The electronic driver of a robot gripper sits on top of the gripper's beam and needs protection from chips and knocks.

- The beam is 110 mm wide. Heights are from its top face, lengths from the inner face of the end plate that closes one end.
- The end plate is as wide as the beam and rises 54 mm, with its upper corners cut off by 25 mm at 45 degrees. The hood should meet it with no step over 2 mm.
- The driver's middle is at 50 mm. It is 76 mm long, 66 mm wide and 36 mm high, on a thin foot 92 mm wide.
- Each side of the beam has two M4 threads, 16 mm below the top, at 25 and 85 mm.
- A round adapter begins at 121 mm.
- Leads leave the driver toward the adapter.
- The hood comes off for service with the gripper in place. 1,000 a year.

The end plate gives the section: upright sides, two slopes and a flat top. One sheet with four folds of 45 degrees follows it, so there is nothing to weld. I use 1.52 mm DC01 steel, laser-cut, folded with a 2 mm inside radius and powder coated.

The hood is 110 mm long. It starts at the end plate, covers the driver, which ends at 88 mm, and stops 11 mm short of the adapter. That end stays open for the leads, so the hood sheds chips but doesn't seal.

The sides fit over the beam and run 26 mm down past its top face. The M4 holes then lie 10 mm above the lower edge, and chips that slide down the slopes fall clear of the joint. Inside, 17 mm remain above the driver for bending its leads. Four side screws free the hood, which lifts clear of the driver and slides out over the end plate.

The part in FreeCAD (millimetres):

```python
"""Gripper hood.

z runs up, and x = 0 is the middle of the beam. The beam's top face lies at z = -90 and the end plate's inner face at y = 215, from where lengths run toward -y."""

import FreeCAD as App
import Part
from FreeCAD import Vector

CLEAR = {3: 3.4, 4: 4.5, 5: 5.5, 6: 6.6, 8: 9, 10: 11, 12: 13.5, 16: 17.5, 20: 24}

BEAM_Y = (-165, 215)
BEAM_HALF = 55
HOOD_TOP, HOOD_SLOPE, HOOD_T, HOOD_FROM, HOOD_SKIRT = -36, 25, 1.52, 105, -116
HOOD_SCREWS = [(160 + 30, -106), (160 - 30, -106)]  # y, z


def strip(path, thickness, radius, y):
    """The edge of a bent sheet whose middle runs through path."""
    points = [Vector(x, y, z) for x, z in path]
    normals = [Vector(a.z - b.z, 0, b.x - a.x).normalize() for a, b in zip(points, points[1:])]
    middle = radius + thickness / 2
    sides, starts, ends = [], [], []
    for offset in (thickness / 2, -thickness / 2):
        edges = []
        start = points[0] + normals[0] * offset
        starts.append(start)
        for corner, m, n in zip(points[1:-1], normals, normals[1:]):
            centre = corner - (m + n) * (middle / (1 + m.dot(n)))
            r = middle + offset
            bend = [centre + m * r, centre + (m + n).normalize() * r, centre + n * r]
            edges.append(Part.LineSegment(start, bend[0]).toShape())
            edges.append(Part.Arc(*bend).toShape())
            start = bend[2]
        end = points[-1] + normals[-1] * offset
        edges.append(Part.LineSegment(start, end).toShape())
        ends.append(end)
        sides.append(edges)
    outer, inner = sides
    first = Part.LineSegment(*starts).toShape()
    last = Part.LineSegment(*ends).toShape()
    return Part.Face(Part.Wire(outer + [last] + inner[::-1] + [first]))


HOOD_BEND = 2
HOOD_SIDE = [(BEAM_HALF + HOOD_T / 2, HOOD_SKIRT), (BEAM_HALF + HOOD_T / 2, HOOD_TOP - HOOD_SLOPE), (BEAM_HALF + HOOD_T / 2 - HOOD_SLOPE, HOOD_TOP)]
HOOD_PATH = [(-x, z) for x, z in HOOD_SIDE] + HOOD_SIDE[::-1]

hood = strip(HOOD_PATH, HOOD_T, HOOD_BEND, BEAM_Y[1]).extrude(Vector(0, HOOD_FROM - BEAM_Y[1], 0))

# each hole runs through both sides
reach = BEAM_HALF + 2 * HOOD_T
for y, z in HOOD_SCREWS:
    hood = hood.cut(Part.makeCylinder(CLEAR[4] / 2, 2 * reach, Vector(-reach, y, z), Vector(1, 0, 0)))

result = hood
Part.show(result)
```
